Design the cover that closes the battery bay in the underside of a household robot vacuum. It carries a lithium-ion pack of 149 × 70.5 × 19.2 mm and 0.42 kg, which lies directly on it; foam above the pack, 110 × 50 × 1.5 mm in a gap of 1 mm, presses it down lightly.

Take the bay's centre as datum. The opening is 150.4 mm wide and 71.8 mm from front to rear. The chassis has four pilot holes of 2.3 mm for tapping screws: two at 22 mm each side and 40.9 mm ahead, and two at 80 mm each side and 30.6 mm behind. The seat round the opening is flat and lies 16 mm above the floor. Along its rear, 36.9 mm behind the centre, a wall of the chassis reaches down to 11 mm above the floor. Nothing may hang lower than 11 mm above the floor. The side brushes sweep under both ends of the bay, and the cover must clear them: their arms reach 13.7 mm above the floor at 77.5 mm each side of the centre, and 11.4 mm at 64 mm.

Floors may be damp, and the pack must be enclosed in flame-retardant material. A service shop must be able to change the pack. We need 200,000 a year.

The cover has to hold 4 N of battery and the push of the foam, close the bay and come off for service. Soft foam squeezed by a third gives about 4 kPa, so some 22 N here, until the cover has sunk by 0.5 mm. A plain plate can do all that, but 2 mm is too thin for its middle.

It is injection moulded in PC-ABS V0, because it encloses lithium cells. The plate is 155 × 73 mm, so it laps the opening by 2.3 mm at each end and 0.6 mm at front and rear. Its rim and ears are 2 mm thick and lie between 16 and 14 mm above the floor. Under its middle a panel of 128 × 72 mm adds 1.5 mm, down to 12.5 mm above the floor, 1.5 mm inside the limit.

All four screws stand outside the opening, so rounded ears of 5.5 mm radius reach out to them. Each has a 3.2 mm clearance hole for a 2.9 mm screw, with 3.9 mm of plastic round it.

The rear screws are 160 mm apart, and nothing holds up the edge between them. In a plate of 2 mm throughout, half the depth, 36.5 × 2 mm with E = 2400 MPa, carries half the pack over that span. If the ears turn freely and the pack adds no stiffness, it sags by 5 × 2.06 × 160³ / (384 × 2400 × 24.3) = 1.9 mm. The 3 mm below leaves room for that. The plate's top then lies 14.1 mm above the floor, so the chassis wall, 0.4 mm behind the edge, still covers the slit and the pack stays enclosed. But the foam goes slack after 0.5 mm, and the pack is left with up to 1.4 mm of play.

The panel therefore makes the middle 3.5 mm thick. With 36 × 3.5 mm the same sum gives 0.36 mm for the pack's weight, and the 2 mm ends bring that to just under 0.4 mm. With the foam it sinks by just under 0.5 mm, so the foam stays in touch and the pack has no play.

The panel stops 13.5 mm short of each end, because the side brushes sweep under the ends. At the plate's edge their soft arms reach 13.7 mm above the floor, 0.3 mm below the 2 mm plate; 3.5 mm of plate would foul them by 1.2 mm. At the panel's edge they reach only 11.4 mm, 1.1 mm below it.

The screw heads sit on the 2 mm ears, beside the panel, and need no counterbores. They are 2.4 mm high and end 11.6 mm above the floor.

The edges lean 3°, and without ribs or undercuts a plain two-plate mould is enough.

The model, in FreeCAD:

```python
"""Battery cover, as it lies in the robot: z = 0 is the floor, the front is toward -y, the left is +x, and the bay's centre lies at y = BAY_Y."""

import math
import FreeCAD as App
import Part
from FreeCAD import Vector

SIDES = (1, -1)  # left and right
THIN = 2.0
CLEAR_D = 3.2
BELLY = 11
FRONT_FLOOR = 16
BATTERY = (149, 70.5, 19.2)
BAY_Y = -87.6
BATTERY_SCREWS = [(22, -128.5), (80, -57)]
COVER_PANEL = (128, 72, 1.5)  # stiffens the cover's middle; its ends stay thin, clear of the side brushes


def polar(r, angle, about=(0, 0)):
    return about[0] + r * math.cos(math.radians(angle)), about[1] + r * math.sin(math.radians(angle))


def both(points):
    """The points on the left, then their twins on the right."""
    return [(side * p[0], *p[1:]) for side in SIDES for p in points]


def tile(w, h, r, at=(0, 0)):
    """The corners of a rounded rectangle, anticlockwise: centre, radius, and the outward angles where each starts and ends."""
    x, y = w / 2 - r, h / 2 - r
    return [
        ((at[0] + x, at[1] - y), r, -90, 0),
        ((at[0] + x, at[1] + y), r, 0, 90),
        ((at[0] - x, at[1] + y), r, 90, 180),
        ((at[0] - x, at[1] - y), r, 180, 270),
    ]


def drafted(corners, z0, z1, draft):
    """The outline drawn from z0 to z1, narrowing on the way; inner corners (radius 0) open into cones."""
    inset = abs(z1 - z0) * math.tan(math.radians(draft))

    def ends(corner, angle):
        centre, r = corner[:2]
        return Vector(*polar(r, angle, centre), z0), Vector(*polar(r - inset, angle, centre), z1)

    faces = []
    for corner, following in zip(corners, corners[1:] + corners[:1]):
        centre, r, start, end = corner
        line = Part.makeLine(*ends(corner, min(start, end)))
        faces.append(line.revolve(Vector(centre[0], centre[1], 0), Vector(0, 0, 1), abs(end - start)))
        a, b = ends(corner, end)
        c, d = ends(following, following[2])
        if a.distanceToPoint(c) > 1e-6:
            faces.append(Part.Face(Part.makePolygon([a, c, d, b, a])))

    caps = []
    for z in (z0, z1):
        rim = [e for f in faces for e in f.Edges if not e.Degenerated and abs(e.CenterOfMass.z - z) < 1e-6]
        caps.append(Part.Face(Part.Wire(rim)))
    skin = Part.Compound(faces + caps)
    skin.sewShape()
    return Part.makeSolid(skin)


def battery_cover_plan():
    """The battery's tile with an ear round each screw."""
    ear = 5.5
    front, back = BATTERY_SCREWS
    lower, upper = tile(BATTERY[0] + 6, BATTERY[1] + 2.5, 3, (0, BAY_Y))[:2]
    edge_x = lower[0][0] + lower[1]
    edge_y = lower[0][1] - lower[1]

    # the back ear leans from its screw toward (66, -60)
    lean = math.atan2(back[1] + 60, back[0] - 66)
    turn = math.degrees(lean)
    notch_y = back[1] + ((edge_x - back[0]) * math.sin(lean) - ear) / math.cos(lean)

    # where the back ear's upper side meets the tile's rounded corner
    centre, r = upper[:2]
    reach = ear - (back[0] - centre[0]) * math.sin(lean) + (back[1] - centre[1]) * math.cos(lean)
    meet = turn + 90 - math.degrees(math.acos(reach / r))

    left = [
        ((front[0] - ear, edge_y), 0, -90, -180),
        (front, ear, -180, 0),
        ((front[0] + ear, edge_y), 0, 0, -90),
        lower,
        ((edge_x, notch_y), 0, 0, turn - 90),
        (back, ear, turn - 90, turn + 90),
        (polar(r, meet, centre), 0, turn + 90, meet),
        (centre, r, meet, 90),
    ]
    right = [((-c[0], c[1]), r, 180 - end, 180 - start) for c, r, start, end in reversed(left)]
    return left + right


plate = drafted(battery_cover_plan(), FRONT_FLOOR, FRONT_FLOOR - THIN, 3)
panel = drafted(tile(*COVER_PANEL[:2], 3, (0, BAY_Y)), FRONT_FLOOR - THIN, FRONT_FLOOR - THIN - COVER_PANEL[2], 3)
cover = plate.fuse(panel)
for x, y in both(BATTERY_SCREWS):
    cover = cover.cut(Part.makeCylinder(CLEAR_D / 2, FRONT_FLOOR - BELLY, Vector(x, y, BELLY)))

result = cover
Part.show(result)
```
